This part forms the front and both sides of a hand dryer's cover, in public washrooms where it is splashed, disinfected and knocked. Heights count from the cover's underside.

- Top cap, welded on: 191.4 mm wide, 101 mm from wall to front, 1.21 mm sheet. Its lower edge is at 297.3 mm; its front corners are rounded 2.7 mm outside.
- Bottom sheet, welded inside and flush with the lower edge: 188.98 × 99.79 mm, front corners rounded 1.5 mm.
- The rear edges lie on the wall.
- A lens shows a V-shaped light through the front, on the centre line: 23 mm wide, 15 mm high, arms 5 mm high, lowest point at 8 mm. The lens's raised V is 0.25 mm smaller all round.
- The finished cover must look seamless.
- The whole dryer may weigh 4.5 kg, so this part should stay near 1 kg.
- 10,000 a year.

Disinfectant and knocks point to 304 stainless steel, which needs no paint that could chip. At 1.21 mm it matches the cap's edge for welding, and the part weighs about 1.1 kg.

The shape is a plain U: one flat blank with two bends. The inside radius is 1.5 mm, more than the sheet's thickness, and it fits the corners of the bottom sheet. The outside radius is then 2.71 mm and runs into the cap's corners. The rear edges stay plain, because they only touch the wall.

At 10,000 a year I have the blank laser cut and bent on a press brake, which saves a large blanking die. The same laser cuts the V opening, 23 × 15 mm, into the flat sheet. It lies on the centre line, far from both bends, so bending doesn't distort it.

Brushing and passivating wait until the cap and bottom are welded on. The grain then runs over the ground seams.

The part in OpenSCAD (millimetres):

```openscad
/*
Cover body.
*/

$fn = 96;

WIDTH = 191.4;
HEIGHT = 300;
DEPTH = 101;
T = 1.21;
BEND_R = 1.5;
EDGE_R = BEND_R + T;
CHEVRON_W = 23;
CHEVRON_RISE = 10;
CHEVRON_BAND = 5;
CHEVRON_Z = 8;

eps = 0.01;
half = CHEVRON_W / 2;

module chevron() {
    translate([0, -DEPTH + T + eps, CHEVRON_Z])
        rotate([90, 0, 0])
            linear_extrude(height = T + 2 * eps)
                polygon([
                    [0, 0], [half, CHEVRON_RISE], [half, CHEVRON_RISE + CHEVRON_BAND], [0, CHEVRON_BAND],
                    [-half, CHEVRON_RISE + CHEVRON_BAND], [-half, CHEVRON_RISE]
                ]);
}

// Plan outline with rounded front corners, square at the back
module outline(r, width, back = 0) {
    hull() {
        for (side = [-1, 1])
            translate([side * (width / 2 - r), -DEPTH + EDGE_R])
                circle(r = r);
        translate([-width / 2, -EDGE_R])
            square([width, EDGE_R + back]);
    }
}

module body() {
    difference() {
        linear_extrude(height = HEIGHT - EDGE_R)
            difference() {
                outline(EDGE_R, WIDTH);
                outline(BEND_R, WIDTH - 2 * T, back = eps);
            }
        chevron();
    }
}

body();
```
